Six USB receivers wait in this tray, plug down, for a robot's gripper. One per workstation, 40 a year.

- Receiver: square-edged plug 12 x 4.5 mm and 12 mm long, with a body of 14.5 x 6.5 mm, 7 mm high, above it.
- The gripper comes from above. Its two fingers are 5 mm thick, stand 24 mm apart when open, and close across the 14.5 mm width. They need to pass below the body's underside.
- The robot or a student may also put receivers back, up to 0.6 mm off centre.
- The tray lies on a flat steel top with two M4 threads 72 mm apart. The screws have 16 mm long shanks, of which about 11 mm should enter the top.
- It must not scratch the plugs. The room is dry.

Acetal is slippery and softer than the plugs' steel shells, and it mills cleanly. I cut the tray from 15 mm plate, 86 x 130 mm, held on a vacuum table.

Each pocket is 12.4 x 4.9 mm, 0.2 mm wider than the plug on every side. A 30° lead-in widens the mouth by another 0.8 mm all round, so a plug 0.6 mm off centre still finds its way. The cutter leaves corners of 1.5 mm radius, on which a square plug would jam. A 2.5 mm hole drilled in each corner removes them.

The pockets are 8 mm deep. The body then stands 4 mm clear of the tray, with room for the fingertips below it.

Columns are 26 mm apart. An open finger reaches 17 mm from the middle, and the next body begins at 18.75 mm. The two rows are 70 mm apart, with the screws between them. Their heads sit in 8 mm wells on 5 mm of material.

CAD program (FreeCAD, mm):

```python
"""Receiver tray."""

import FreeCAD as App
import Part
from FreeCAD import Vector
import math


def corners(a, b):
    """The four corners of an a x b rectangle."""
    return [(u * a / 2, v * b / 2) for u in (-1, 1) for v in (-1, 1)]


def field(columns, rows, across, down):
    """Spots in columns and rows about their middle."""
    return [((i - (columns - 1) / 2) * across, (j - (rows - 1) / 2) * down) for j in range(rows) for i in range(columns)]


def moved(spots, u, v):
    return [(a + u, b + v) for a, b in spots]


CLEAR = {3: 3.4, 4: 4.5, 5: 5.5, 6: 6.6, 8: 9, 10: 11}


class Tray:
    def __init__(self, size, columns, rows, pitch, pocket, lead):
        self.size = size
        self.columns = columns
        self.rows = rows
        self.pitch = pitch
        self.pocket = pocket
        self.lead = lead  # the width of the pockets' lead-in


RECEIVER_TRAY = Tray((86, 130, 15), 3, 2, (26, 70), (12.4, 4.9, 8, 1.5), 0.8)  # for a USB-A plug, 12 x 4.5
TRAY_LEAD_ANGLE, CORNER_RELIEF = 30, 2.5


def rounded_rectangle(spot, z, w, l, radius):
    """The outline of a rounded rectangle about the spot, at height z."""
    x, y = spot
    a, b = w / 2 - radius, l / 2 - radius
    arcs = []
    for u, v, start in ((a, b, 0), (-a, b, 90), (-a, -b, 180), (a, -b, 270)):
        points = []
        for angle in (start, start + 45, start + 90):
            t = math.radians(angle)
            points.append(Vector(x + u + radius * math.cos(t), y + v + radius * math.sin(t), z))
        arcs.append(points)
    edges = []
    for i, points in enumerate(arcs):
        edges.append(Part.Arc(*points).toShape())
        edges.append(Part.LineSegment(points[2], arcs[(i + 1) % 4][0]).toShape())
    return Part.Wire(edges)


def bore(spots, top, d, depth):
    """Flat-bottomed bores down from the top."""
    return [Part.makeCylinder(d / 2, depth, Vector(u, v, top - depth)) for u, v in spots]


def tray_screws(tray):
    return field(2, 1, tray.size[0] - 14, 0) if tray.columns > 2 else field(1, 2, 0, tray.size[1] - 20)


def tray_spots(tray):
    return field(tray.columns, tray.rows, *tray.pitch)


def corner_reliefs(tray):
    """Drilled corners, in which a square plug finds room."""
    w, l, _, radius = tray.pocket
    return [s for spot in tray_spots(tray) for s in moved(corners(w - 1.2, l - 1.2), *spot)] * (radius < CORNER_RELIEF)


def tray_of(tray):
    h, (w, l, deep, radius) = tray.size[2], tray.pocket
    mouth = tray.lead / math.tan(math.radians(TRAY_LEAD_ANGLE))
    plate = Part.makeBox(*tray.size, Vector(-tray.size[0] / 2, -tray.size[1] / 2, 0))
    for spot in tray_spots(tray):
        pocket = Part.Face(rounded_rectangle(spot, h - deep, w, l, radius)).extrude(Vector(0, 0, deep))
        lead_in = Part.makeLoft([
            rounded_rectangle(spot, h - mouth, w, l, radius),
            rounded_rectangle(spot, h, w + 2 * tray.lead, l + 2 * tray.lead, radius + tray.lead),
        ], True, True)
        plate = plate.cut(pocket).cut(lead_in)
    drills = bore(corner_reliefs(tray), h, CORNER_RELIEF, deep)
    drills += bore(tray_screws(tray), h, 8, h - 5)
    drills += bore(tray_screws(tray), h, CLEAR[4], h)
    for drill in drills:
        plate = plate.cut(drill)
    return plate.removeSplitter()


result = tray_of(RECEIVER_TRAY)
Part.show(result)
```
